A fitter shuts a purge valve with half a turn of this knob, at up to 2.5 N·m, and must see at a glance whether it is open from a fixed aluminium flag beneath it: a half disc of 13 mm radius, continued on the other side as a ring of only 10 mm radius. From the lower face of the knob's knurled brass hub, 10 mm in diameter and 6.5 mm long, the flag's top lies at 11.2 mm on a 20 mm neck with a 15.5 mm well inside, the stem ends at 13.7 mm, and a fixed nut below reaches up to −6.5 mm; the knob sinks 0.5 mm in use and needs room for 1.1 mm. A 9 mm washer and an M4 nut hold the hub from above, and a 27.5 × 0.5 mm face disc, with a slot to match the knob's window, then covers them; allow for −26 to 74 °C, 1,000 a year and one small single-cavity mould.

The knob has to grip well and clear the flag while showing it. It is moulded in ABS round the brass hub, with about 1° of draft.

- **Grip:** 37 mm in diameter, where 2.5 N·m takes 135 N at the rim. Six flutes 1.6 mm deep give the fingers hold and thin the 3.7 mm skirt to about 2.1 mm.
- **Window:** a slot 4.6 mm wide on a 10 mm radius, over 60°. Open, it stands over the flag's wide half. Half a turn later the flag under it ends at 10 mm radius, so the outer half of the slot goes dark.
- **Roof:** its underside is 12.5 mm above the hub's lower face. With the knob sunk 1.1 mm it still clears the flag by 0.16 mm.
- **Boss:** up to 14.9 mm wide, so it turns inside the 15.5 mm well. A pocket of 11.3 mm or more above the hub takes washer and nut.
- **Face:** a recess 0.5 mm deep sets the disc flush, 0.8 mm above the stem's end.
- **Skirt:** it ends 3.5 mm below the hub's lower face, clear of the fixed nut when fully sunk.

The model, in FreeCAD:

```python
"""Valve knob, measured up from its skirt's rim; the hub's lower face lies at z = 3.54."""

import math
import FreeCAD as App
import Part
from FreeCAD import Vector

DRAFT = math.tan(math.radians(1))
HUB_NOSE = 0.5
FLUTES = 6
WHEEL_Z, WHEEL_D, WHEEL_H, DISC_D, DISC_T = 38.5, 37, 18.5, 27.5, 0.5
WINDOW_R, WINDOW_W, WINDOW_ARC = 10, 4.6, 60
VALVE_LEDGE = 19
DOME_H = 0.8
DOME_T = 0.12
PLIES = 2
THRUST_T = 4
VALVE_STEM_THREAD_HI, VALVE_STEM_HUB, VALVE_STEM_HUB_D = 18, 6.5, 10
VALVE_BONNET_Z = VALVE_LEDGE + PLIES * DOME_T
VALVE_STEM_Z = VALVE_BONNET_Z + DOME_H + THRUST_T
WHEEL_HUB, WHEEL_ROOF = VALVE_STEM_Z + VALVE_STEM_THREAD_HI - WHEEL_Z, WHEEL_H - DISC_T - 2


def polar(radius, angle):
    """The point at a radius and an angle in degrees."""
    return Vector(radius * math.cos(math.radians(angle)), radius * math.sin(math.radians(angle)), 0)


def half_section(*corners):
    """Face to revolve, through (diameter, z). A third number rounds that corner."""
    points = [Vector(d / 2, 0, z) for d, z, *_ in corners]
    edges, ends = [], []
    for i, corner in enumerate(corners):
        p = points[i]
        if len(corner) < 3:
            ends.append((p, p))
            continue
        size = corner[2]
        back = (points[i - 1] - p).normalize()
        ahead = (points[(i + 1) % len(points)] - p).normalize()
        half = back.getAngle(ahead) / 2
        start = p + back * (size / math.tan(half))
        end = p + ahead * (size / math.tan(half))
        middle = p + (back + ahead).normalize() * (size / math.sin(half) - size)
        edges.append(Part.Arc(start, middle, end).toShape())
        ends.append((start, end))
    for i in range(len(ends)):
        edges.append(Part.LineSegment(ends[i - 1][1], ends[i][0]).toShape())
    return Part.Face(Part.Wire(Part.sortEdges(edges)[0]))


def fluted(d, depth, radius, parting, height):
    """The outline of a fluted grip, drafted both ways from the parting."""
    outer, reach, rounding = d / 2 + 0.1, d / 2 - depth + radius, 3
    # angle from the middle of a flute to the centres of its corner roundings
    swing = math.degrees(math.acos(
        ((outer - rounding) ** 2 + reach ** 2 - (radius + rounding) ** 2) / (2 * (outer - rounding) * reach)))
    edges = []
    for i in range(FLUTES):
        angle = (2 * i + 1) * 180 / FLUTES
        flute = polar(reach, angle)
        corners = []
        for side in (-swing, swing):
            centre = polar(outer - rounding, angle + side)
            tip = polar(outer, angle + side)
            foot = flute + (centre - flute) * (radius / (radius + rounding))
            middle = centre + (tip + foot - centre * 2).normalize() * rounding
            corners.append((tip, middle, foot))
        (tip1, middle1, foot1), (tip2, middle2, foot2) = corners
        edges += [
            Part.Arc(tip1, middle1, foot1).toShape(),
            Part.Arc(foot1, polar(d / 2 - depth, angle), foot2).toShape(),
            Part.Arc(foot2, middle2, tip2).toShape(),
            Part.Arc(tip2, polar(outer, angle + 180 / FLUTES), polar(outer, angle + 360 / FLUTES - swing)).toShape(),
        ]
    outline = Part.Wire(edges)
    levels = []
    for z in sorted({0, parting, height}):
        level = outline.copy()
        level.scale(1 - DRAFT * max(2 * (z - parting), 4 * (parting - z)) / d, Vector(0, 0, 0))
        level.translate(Vector(0, 0, z))
        levels.append(level)
    return Part.makeLoft(levels, True, True)


def window(width):
    """The curved slot through which the flag is seen."""
    half = WINDOW_ARC / 2
    inner, outer = WINDOW_R - width / 2, WINDOW_R + width / 2
    end1 = polar(WINDOW_R, -half) + polar(width / 2, -half - 90)
    end2 = polar(WINDOW_R, half) + polar(width / 2, half + 90)
    return Part.Face(Part.Wire([
        Part.Arc(polar(outer, -half), polar(outer, 0), polar(outer, half)).toShape(),
        Part.Arc(polar(outer, half), end2, polar(inner, half)).toShape(),
        Part.Arc(polar(inner, half), polar(inner, 0), polar(inner, -half)).toShape(),
        Part.Arc(polar(inner, -half), end1, polar(outer, -half)).toShape(),
    ]))


hub, seat, roof, bed = WHEEL_HUB + HUB_NOSE, WHEEL_HUB + VALVE_STEM_HUB, WHEEL_ROOF, WHEEL_H - DISC_T
knob = half_section(
    (VALVE_STEM_HUB_D, hub), (14.6, hub, 0.5), (14.9, roof), (29, roof, 1), (29.6, 0),
    (WHEEL_D, 0), (WHEEL_D - 2 * DRAFT * WHEEL_H, WHEEL_H, 3), (DISC_D + 0.3, WHEEL_H), (DISC_D + 0.2, bed),
    (11.6, bed), (11.3, seat), (VALVE_STEM_HUB_D, seat)).revolve(Vector(0, 0, 0), Vector(0, 0, 1), 360)
# the seam goes to the middle of a flute, so that it splits no lobe
knob = knob.rotated(Vector(0, 0, 0), Vector(0, 0, 1), 180 / FLUTES)
knob = knob.common(fluted(WHEEL_D, 1.6, 30, 0, WHEEL_H))
knob = knob.cut(window(WINDOW_W).translated(Vector(0, 0, roof)).extrude(Vector(0, 0, bed - roof)))

result = knob
Part.show(result)
```
